Each drive wheel of a small automatic cart sits in a fork that swings on a 16 mm steel pin. This part carries the pin on the cart's frame. Sizes are from the pin's axis.

- Frame rail: 40 x 40 mm, lying across the cart. Its front face is 30 mm behind the axis and its underside is level with it. Two 9 mm holes cross it from behind, 44 mm apart and 20 mm above the axis.
- Fork: two bushes with 28 mm flanges turn on the pin, their faces 67 mm apart. The part stands between them with 0.5 to 1 mm of play. The fork swings ±1.7°.
- The pin must not turn in the part.
- A cross member of the fork has its near face 40 mm from the axis, along a line rising 25° forward. The face is 40 mm high, square to that line and centred on it.
- Nothing may hang more than 30 mm below the axis.
- Load: up to 420 N along or across the cart, with 75 N m about the cart's long axis and, when the tyre is scrubbed sideways, 140 N m about the vertical.
- Left and right wheel axes must line up without adjustment.
- 120 a year.

Alignment decides the shape. Screws in 9 mm holes have play, so they cannot set the wheel's direction. The block therefore has a milled seat, parallel to the pin's bore, that lies on the rail's front face, and a lip that reaches 10 mm under the rail. Both sides take their place from the same rail.

The profile fits a 60 x 60 mm square, so it is sawn from square 6061-T6 bar and milled. Its front face stays more than 6 mm clear of the fork's cross member.

The width is 66.2 mm, which leaves 0.8 mm between the flanges. The 16 mm bore is reamed and has 12 mm of metal below and in front of it. An M6 set screw from below locks the pin, so that only the bushes wear.

Two M8 threads, 20 mm deep, open in the seat. The 140 N m over their 44 mm spacing is 3.2 kN on a screw, well below the preload of a tightened M8.

The model, in CadQuery:

```python
"""Pivot block. About the pin. Both blocks seat on one face of the pivot rail, with their lips under it: that sets the wheels' axes in line, whatever the screws' play."""

import cadquery as cq

PITCH = {3: 0.5, 4: 0.7, 5: 0.8, 6: 1, 8: 1.25, 10: 1.5, 12: 1.5}
CELL, HALF = 40, 20
PIVOT_RAIL_Y = -400
GEAR_FACE = 36.5
FORK_GAP = 2 * GEAR_FACE
PIVOT_Y = -350
PIVOT_D = 16
BUSH_FLANGE_T = 3
FORK_FLOAT = 0.8
BLOCK_WIDE, BLOCK_WALL, BLOCK_LIP, BLOCK_SCREWS = FORK_GAP - 2 * BUSH_FLANGE_T - FORK_FLOAT, 20, 10, 44
LEAD_IN = 0.5


def blind_tap(at, d, depth):
    """A blind tapped hole along +Y, with its core drilled deeper to a point."""
    core, deep = (d - PITCH[d]) / 2, depth + 3 * PITCH[d]
    return (
        cq.Workplane("XY", origin=at)
        .polyline([(0, 0), (d / 2, 0), (d / 2, depth), (core, depth), (core, deep), (0, deep + 0.6 * core)])
        .close()
        .revolve(360, (0, 0), (0, 1))
    )


BLOCK_SEAT = PIVOT_RAIL_Y + HALF - PIVOT_Y

heel = BLOCK_SEAT - BLOCK_LIP
block = (
    cq.Workplane("YZ")
    .polyline([(heel, -BLOCK_WALL), (BLOCK_WALL, -BLOCK_WALL), (BLOCK_WALL, CELL), (BLOCK_SEAT, CELL), (BLOCK_SEAT, 0), (heel, 0)])
    .close()
    .moveTo(0, 0)
    .circle(PIVOT_D / 2)
    .extrude(BLOCK_WIDE / 2, both=True)
    .edges("%CIRCLE")
    .chamfer(LEAD_IN)
)

for x in (-BLOCK_SCREWS / 2, BLOCK_SCREWS / 2):
    block = block.cut(blind_tap((x, BLOCK_SEAT, HALF), 8, 20))

set_bore = cq.Workplane("XY", origin=(0, 0, -BLOCK_WALL)).circle(6 / 2).extrude(BLOCK_WALL - 4)

result = block.cut(set_bore)
```
